The far ends of three crankshafts need a support that closes off a reducer's carrier. Take the face on the carrier's posts as zero, depths positive toward the gears.

Each post, at 60, 180 and 300° from crank 1, takes two M16 × 40 screws of class 12.9, tightened to 320 N m, 82.5 mm out and 25 apart, heads 24 × 16, with 32 mm of thread. A 10 mm taper pin, 40 long, stands at radius 62.5 and 53, 173 and 293°, from −18 to 22.

Bearing cups of 58 mm sit at radius 63 with their backs at 21.5; a 1 mm shim and a 2 mm circlip follow. Balls of 15.875 mm run on a 225 mm circle at 11.5, bearing at 40° on the gear side of your track. Their cage leaves 221 mm free beyond them. Gear teeth sweep past from 40 on. Keep 45 mm clear in the centre.

About 7,000 N m crosses the post joint in a crash. We build 5,000 a year.

Thickness comes first. The screw heads should not stand out toward the gears, so they sink into counterbores 16.5 mm deep, and 14 mm stays under them. That makes 30.5 mm, and the screws still reach 26 mm into the posts. The counterbores are 26 mm wide on a 25 mm pitch, so each pair runs together, which does no harm.

The same thickness holds the cups, shims and circlips and leaves 6 mm of metal behind each circlip groove.

I forge the plate in C45, turn it and bore it. The ball track is cut directly into its edge and induction-hardened, with a 220 mm shoulder on the gear side where the balls push. Friction under the six screws carries about 6,000 N m, and the taper pins share the rest of a crash. Their holes are ground through plate and posts together, and so are track and cup seats, so the plate stays with its carrier.

The model, in CadQuery:

```python
"""End plate.

z counts from the carrier's output face, past the reducer's discs, toward the gears; the posts' face, zero in the brief, is at z = 85.5. x points to crank 1.
"""

from math import atan2, cos, degrees, hypot, radians, sin, sqrt, tan
import cadquery as cq

EDGE, BREAK = 0.5, 0.4          # chamfers on outer edges, and at the mouths of bores
DISCS_FROM, DISC_PITCH = 47, 19
DISCS_TO = DISCS_FROM + 2 * DISC_PITCH
FACE_GAP = 0.5                              # the hard crank washers guide the discs; carrier and end plate stand back by this much
POSTS_TO = DISCS_TO + FACE_GAP
BALL_D = 15.875
BALL_CIRCLE = 225
CONTACT_ANGLE, TRACK_R = 40, 8.2
BALL_SQUEEZE = 0.008                                    # at each contact: a preload of 22 kN, a fifth of the static rating
BALL_FROM_BACK = 10
SPACER_T = 2
REAR_BALLS = DISCS_TO + SPACER_T + BALL_FROM_BACK
TRACK_OFFSET = TRACK_R - BALL_D / 2 + BALL_SQUEEZE
TRACK_DR, TRACK_DZ = TRACK_OFFSET * cos(radians(CONTACT_ANGLE)), TRACK_OFFSET * sin(radians(CONTACT_ANGLE))
CRANKS, CRANK_R = 3, 63
CRANK_ANGLES = [k * 360 / CRANKS for k in range(CRANKS)]
POST_ANGLES = [a + 180 / CRANKS for a in CRANK_ANGLES]
SHOULDER_D, PLATE_TO = 220, 116
CENTRE_D = 53
SCREW_R = 82.5
SCREW_PITCH = 25
SCREW_HOLE_D, COUNTERBORE_D, COUNTERBORE_DEPTH = 17.5, 26, 16.5
LOCATOR_MOUTH_D, LOCATOR_R, LOCATOR_TURN = 12, 62.5, -7
LOCATOR_D, LOCATOR_L, LOCATOR_TAPER = 10, 40, 1 / 50    # taper pin ISO 8736
LOCATOR_IN_POST, LOCATOR_HOLE_DEPTH = 18, 21
LOCATOR_DRIVE = 0.25                                    # driven this far past a hand's seat; about 7 kN on its M6 thread draws it again
LOCATOR_FROM = POSTS_TO - LOCATOR_IN_POST
LOCATOR_MOUTH = LOCATOR_FROM + LOCATOR_L + 0.5
LOCATOR_DRILL_D = 9.7
DRILL_POINT = 140
CUP_D = 58
TAPER_W = 20
CUP_SEAT_D = CUP_D - 0.01                               # held to JS5, which gives the cups an M5 seat
WASHER_T = 2
SHIM_T = 1
REAR_CUP = DISCS_TO + WASHER_T + TAPER_W
BORE_CLIP_T, BORE_GROOVE_D, BORE_GROOVE_W = 2, 61, 2.15         # DIN 984 circlip for a 58 bore
REAR_GROOVE = REAR_CUP + SHIM_T + BORE_CLIP_T - BORE_GROOVE_W


def polar(r, angle):
    return r * cos(radians(angle)), r * sin(radians(angle))


def turned(point, angle):
    return polar(hypot(*point), degrees(atan2(point[1], point[0])) + angle)


CRANK_SPOTS = [polar(CRANK_R, a) for a in CRANK_ANGLES]
SCREW_SPOTS = [turned((SCREW_R, side * SCREW_PITCH / 2), a) for a in POST_ANGLES for side in (-1, 1)]
LOCATOR_SPOTS = [polar(LOCATOR_R, a + LOCATOR_TURN) for a in POST_ANGLES]


def revolved(*points):
    """A closed half section (r, z) in the XZ plane, revolved about z."""
    return cq.Workplane("XZ").polyline(points).close().revolve(360, (0, 0), (0, 1))


def bore_tool(d, start, end, both=True):
    """What a through bore takes away, with a chamfer at both mouths, or at its end only."""
    mouth = [(d / 2 + BREAK, start), (d / 2, start + BREAK)] if both else [(d / 2, start)]
    return revolved((0, start), *mouth, (d / 2, end - BREAK), (d / 2 + BREAK, end), (0, end))


def point_length(d):
    return d / 2 / tan(radians(DRILL_POINT / 2))


def taper_hole(z):
    """(r, z) on the wall of a locating pin's hole."""
    return (LOCATOR_D + (z - LOCATOR_FROM - LOCATOR_DRIVE) * LOCATOR_TAPER) / 2, z


def locator_tool():
    """What the hole of a locating pin takes away from post and end plate: one taper through both, under a plain mouth."""
    mouth, core, floor = LOCATOR_MOUTH_D / 2, LOCATOR_DRILL_D / 2, POSTS_TO - LOCATOR_HOLE_DEPTH
    return revolved(
        (0, floor - 1 - point_length(LOCATOR_DRILL_D)), (core, floor - 1), (core, floor), taper_hole(floor), taper_hole(LOCATOR_MOUTH),
        (mouth, LOCATOR_MOUTH + point_length(LOCATOR_MOUTH_D - 2 * taper_hole(LOCATOR_MOUTH)[0])), (mouth, PLATE_TO - BREAK), (mouth + BREAK, PLATE_TO), (0, PLATE_TO))


def inner_track(balls_at, outward):
    """Centre, bottom and shoulder end (r, z) of an inner ball track; outward is +1 or -1, away from the discs."""
    r, z = BALL_CIRCLE / 2 + TRACK_DR, balls_at - outward * TRACK_DZ
    return (r, z), (r - TRACK_R, z), (SHOULDER_D / 2, z + outward * sqrt(TRACK_R ** 2 - (r - SHOULDER_D / 2) ** 2))


shoulder = SHOULDER_D / 2
_, bottom, top = inner_track(REAR_BALLS, 1)
bores = [(bore_tool(CENTRE_D, POSTS_TO, PLATE_TO), [(0, 0)]), (bore_tool(CUP_SEAT_D, POSTS_TO, PLATE_TO, both=False), CRANK_SPOTS), (locator_tool(), LOCATOR_SPOTS)]
plate = (
    cq.Workplane("XZ")
    .moveTo(0, POSTS_TO)
    .lineTo(bottom[0] - EDGE, POSTS_TO)
    .lineTo(bottom[0], POSTS_TO + EDGE)
    .lineTo(*bottom)
    .tangentArcPoint(top, relative=False)
    .lineTo(shoulder, PLATE_TO - 2 * EDGE)
    .lineTo(shoulder - 2 * EDGE, PLATE_TO)
    .lineTo(0, PLATE_TO)
    .close()
    .revolve(360, (0, 0), (0, 1))
)
for bore, spots in bores:
    for x, y in spots:
        plate = plate.cut(bore.translate((x, y, 0)))

# circlip grooves
plate = plate.cut(
    cq.Workplane("XY", origin=(0, 0, REAR_GROOVE))
    .pushPoints(CRANK_SPOTS)
    .circle(BORE_GROOVE_D / 2)
    .extrude(BORE_GROOVE_W)
)
plate = (
    plate.copyWorkplane(cq.Workplane("XY", origin=(0, 0, PLATE_TO)))
    .pushPoints(SCREW_SPOTS)
    .cboreHole(SCREW_HOLE_D, COUNTERBORE_D, COUNTERBORE_DEPTH)
)

result = plate
```
